On a camera mount, a flat arm is screwed to the back of a small motor. Fine leads leave the hollow shaft there and turn into the arm. They need a cover.

Datum: the motor's back face, on its axis.

- Motor: 27 mm across, with M2 threads 4 mm deep at y ±9.8 mm for the cover's M2 x 14 countersunk screws.
- Arm: 14 mm wide and 6 mm thick, lying on the back face. It ends 9.5 mm past the axis on the -x side and leaves on the +x side.
- On the arm: two M2 screw heads, 2 mm high.
- The cover must not press on arm, heads or leads, and should match the motor's outline.
- It moves with the mount, so it should be light. 400 a year.

It is a shallow cup, turned from 6061-T6 to the motor's own 27 mm, so the two read as one cylinder. A 1.2 mm wall keeps it light and leaves a cavity of 12.3 mm radius. The arm's inner corners reach 11.8 mm, so they clear it.

Arm and screw heads stand 8 mm high. The cavity is 9 mm deep, and a 2 mm end makes 11 mm in all. That end is thick enough to sink the screw heads by 1.15 mm and leave metal beneath. From there the M2 x 14 screws reach 3 mm into the motor's 4 mm threads, passing beside the arm.

The arm leaves through a notch milled in the rim, 14.4 x 6.2 mm. Its 0.2 mm of play on each free side means that the rim seats on the motor and not on the arm.

The model, in OpenSCAD:

```openscad
// Gimbal motor cap.

$fn = 96;
eps = 0.01;

CLEAR_2 = 2.2;  // close clearance holes
GM_D = 27;
GM_CAP_SCREW = 9.8;
GM_CAP_H = 11;
GM_CAP_WALL = 1.2;
GM_CAP_FLOOR = 2;
LINK_W = 14;
LINK_T = 6;
GM_CAP_NOTCH = [LINK_W + 0.4, LINK_T + 0.2];
SUNK_D = 4.5;

module shell() {
    r = GM_D / 2;
    inner = r - GM_CAP_WALL;
    rotate_extrude()
        polygon(concat(
            [[0, GM_CAP_H - GM_CAP_FLOOR], [inner, GM_CAP_H - GM_CAP_FLOOR], [inner, 0], [r, 0]],
            [for (i = [0:24]) let (a = i * 90 / 24)
                [inner + GM_CAP_WALL * cos(a), GM_CAP_H - GM_CAP_WALL + GM_CAP_WALL * sin(a)]],
            [[0, GM_CAP_H]]
        ));
}

// 90 degree countersink, its top at z = 0
module countersunk_hole() {
    translate([0, 0, -GM_CAP_FLOOR - 1])
        cylinder(h = GM_CAP_FLOOR + 2, d = CLEAR_2);
    translate([0, 0, -SUNK_D / 2])
        cylinder(h = SUNK_D / 2 + eps, r1 = 0, r2 = SUNK_D / 2 + eps);
}

difference() {
    shell();
    translate([GM_D / 2 - 5, -GM_CAP_NOTCH[0] / 2, -eps])
        cube([10, GM_CAP_NOTCH[0], GM_CAP_NOTCH[1] + eps]);
    for (s = [1, -1])
        translate([0, s * GM_CAP_SCREW, GM_CAP_H])
            countersunk_hole();
}
```
